Two brackets, one on each side, hold the top of a drone's landing leg inside its body. Design one that serves in either place. y runs outward from the craft's centre line, z up from the ground.

- Leg's head: 22 mm thick between the brackets, held by 4 x 32 mm spring pins at (y 114.4, z 311.3) and (95.4, 305.1), and an M4 bolt at (104.9, 308.2).
- Floor top z 241: M3 screws at y 103 and y 75. Deck underside z 331.3: M3 screw at y 103.
- Side panel's inner face y 122: M2.5 screws at z 246, 263, 290, 319.5 and 326.
- Leads run along the floor inboard of y 66.
- Landing, for each bracket: 425 N upward and 48.5 N m about the bolt, tipping the leg outward at the foot.
- 200 a year, used outdoors.

The pins are 20 mm apart, so 48.5 N m puts 2.4 kN on each, and with its share of the lift the worse one presses with about 2.6 kN. A plate 6 mm thick holds 5 mm of each pin's end, so that is 2,600 / (4 x 5) = 130 MPa, well under the yield of 6061. Six millimetres also leaves 1.5 mm on each side of an M3 thread in the edge. The bolt has clearance and only draws the pair together.

Threads in three edges and accurate pin holes call for milling from plate. Being flat and symmetrical through its thickness, the piece fits on either side.

The head spreads inward to y 89 to surround the inner pin, and meets the deck over 24 mm. Below it the bracket narrows to a column along the panel, 11 to 15 mm deep. At the floor a low foot reaches in to y 70 for the second screw and supports the floor there.

The model, in build123d:

```python
"""Leg cheek."""

from build123d import *

SHEET = 1.0  # thickness of the side panel
FLOOR_T, DECK_T = 1.0, 1.2
FLOOR_Z = 240
BAY_Z = FLOOR_Z + FLOOR_T
DECK_TOP = 332.5
DECK_Z = DECK_TOP - DECK_T
HALF_W = 123
INNER_Y = HALF_W - SHEET
SKID_Y, SKID_Z, SPLAY = 219, 12, 18
STRUT_W = (11, 298)
KNUCKLE_COLLAR = 10
KNUCKLE_HEAD = 18
KNUCKLE_PINS, KNUCKLE_PIN = (-7, -27), (4, 32)  # two spring pins take the leg's moment without play
KNUCKLE_BOLT = -17  # draws the cheeks onto the knuckle
LEG_CHEEK_T = 6
LEG_CHEEK = [(INNER_Y, BAY_Z, 0), (INNER_Y, DECK_Z, 0), (98, DECK_Z, 0), (88, 302, 6), (107, 288, 10), (111, 254, 5), (70, 249, 2), (70, BAY_Z, 0)]  # y, z, radius; its foot carries the floor
LEG_FOOT_Y, LEG_TOE_Y = 103, 75
LEG_SCREW_Z = (246, 263, 290, 319.5, 326)
CLEAR = {2: 2.4, 2.2: 2.5, 2.5: 2.9, 2.9: 3.3, 3: 3.4, 4: 4.5}
PITCH = {2: 0.4, 2.5: 0.45, 3: 0.5, 4: 0.7, 5: 0.8}
FRAME_THREAD, PANEL_THREAD = (3, 9), (2.5, 6)  # size and depth of the tapped holes; the one at the toe goes right through the foot
DOWN = (Align.CENTER, Align.CENTER, Align.MAX)
ZM = (0, 0, -1)


def facing(at, out):
    """A place whose z axis points out of the work."""
    return Plane(origin=at, z_dir=out).location


def rounded(corners):
    """A face through corners (x, y, radius)."""
    with BuildSketch(mode=Mode.PRIVATE) as sketch:
        with BuildLine():
            Polyline(*[c[:2] for c in corners], close=True)
        make_face()
        for x, y, r in corners:
            if r:
                fillet(sketch.vertices().sort_by_distance((x, y, 0))[0], r)
    face = sketch.sketch.face()
    return face if face.normal_at().Z > 0 else -face


def holes_2d(points, d):
    with Locations(*points):
        Circle(d / 2, mode=Mode.SUBTRACT)


def drilled(rows):
    """Holes (at, out, d, depth, tapped). A tapped hole's core runs three pitches deeper than its thread."""
    for at, out, d, depth, tapped in rows:
        with Locations(facing(at, out) * Pos(0, 0, 1)):
            Cylinder(d / 2, depth + 1, align=DOWN, mode=Mode.SUBTRACT)
            if tapped:
                Cylinder((d - PITCH[d]) / 2, depth + 1 + 3 * PITCH[d], align=DOWN, mode=Mode.SUBTRACT)


LEG = Pos(0, SKID_Y, SKID_Z) * Rot(SPLAY, 0, 0)
KNUCKLE_BOLT_W = STRUT_W[1] + KNUCKLE_COLLAR + KNUCKLE_HEAD / 2
KNUCKLE_PIN_YZ = [tuple((LEG * Pos(0, n, KNUCKLE_BOLT_W)).position)[1:] for n in KNUCKLE_PINS]
KNUCKLE_BOLT_YZ = tuple((LEG * Pos(0, KNUCKLE_BOLT, KNUCKLE_BOLT_W)).position)[1:]
LEG_CHEEK_HOLES = ([((0, INNER_Y, z), (0, 1, 0), *PANEL_THREAD, True) for z in LEG_SCREW_Z]
                   + [((0, LEG_FOOT_Y, z), (0, 0, out), *FRAME_THREAD, True) for z, out in ((BAY_Z, -1), (DECK_Z, 1))] + [((0, LEG_TOE_Y, BAY_Z), ZM, 3, 10, True)])

with BuildPart() as cheek:
    with BuildSketch(Plane.YZ):
        add(rounded(LEG_CHEEK))
        holes_2d(KNUCKLE_PIN_YZ, KNUCKLE_PIN[0])
        holes_2d([KNUCKLE_BOLT_YZ], CLEAR[4])
    extrude(amount=LEG_CHEEK_T / 2, both=True)
    drilled(LEG_CHEEK_HOLES)

result = cheek.part
```
